Cushions the end of travel of a robot's vertical shaft, at top and bottom. Datum: the flat face that the part stands on, mm.
- A round nose, Ø29 and 6 long, stands on that face and turns with it. The part must stay on it without tools or glue.
- The Ø25 shaft passes through.
- A steel collar, Ø38, comes to 23 from the face at the end of the working stroke. Contact should begin about 2 later.
- At the lower place the part runs through a Ø39.9 hole in a cover's wall, 16.5 to 19 from the face. Between the face and that wall the room is about Ø50.
- Fault load: 21 kg arriving at 1.1 m/s, and as much energy again from the drive's turning parts, a few times in its life.
- Some oil from the shaft.
- 1600 a year, two per robot.

The load brings ½ × 21 × 1.1² = 12.7 J and the turning parts as much again, 25 J in all. Polyurethane of 90 Shore A can be squeezed deeply and recover, and it stands oil. A plain ring does the job, so it is cut from tube and needs no mould.

The outside is Ø38, the same as the collar, and leaves 0.9 mm in the hole. The bore is 28 mm. It stretches by 1 mm over the 29 mm nose and grips it, and it clears the shaft by 1.5 mm.

At 21 mm long the ring meets the collar 2 mm past the working stroke. 15 mm stand free beyond the nose. Stopping within 8 of them takes a mean force of 25 J / 0.008 m = 3.1 kN. The upper ring also holds the load's weight, 0.2 kN, which makes 3.3 kN, or 6.4 MPa on the ring's 518 mm². That travel is an estimate. It has to be drop tested, also for how far the squeezed ring bulges in the hole.

The part in FreeCAD (millimetres):

```python
"""Bumper."""

import FreeCAD as App
import Part
from FreeCAD import Vector

COLLAR_D = 38
BUMPER_WALL = 5
BUMPER_L = 21

outer = Part.makeCylinder(COLLAR_D / 2, BUMPER_L)
bore = Part.makeCylinder(COLLAR_D / 2 - BUMPER_WALL, BUMPER_L)
bumper = outer.cut(bore)

result = bumper
Part.show(result)
```
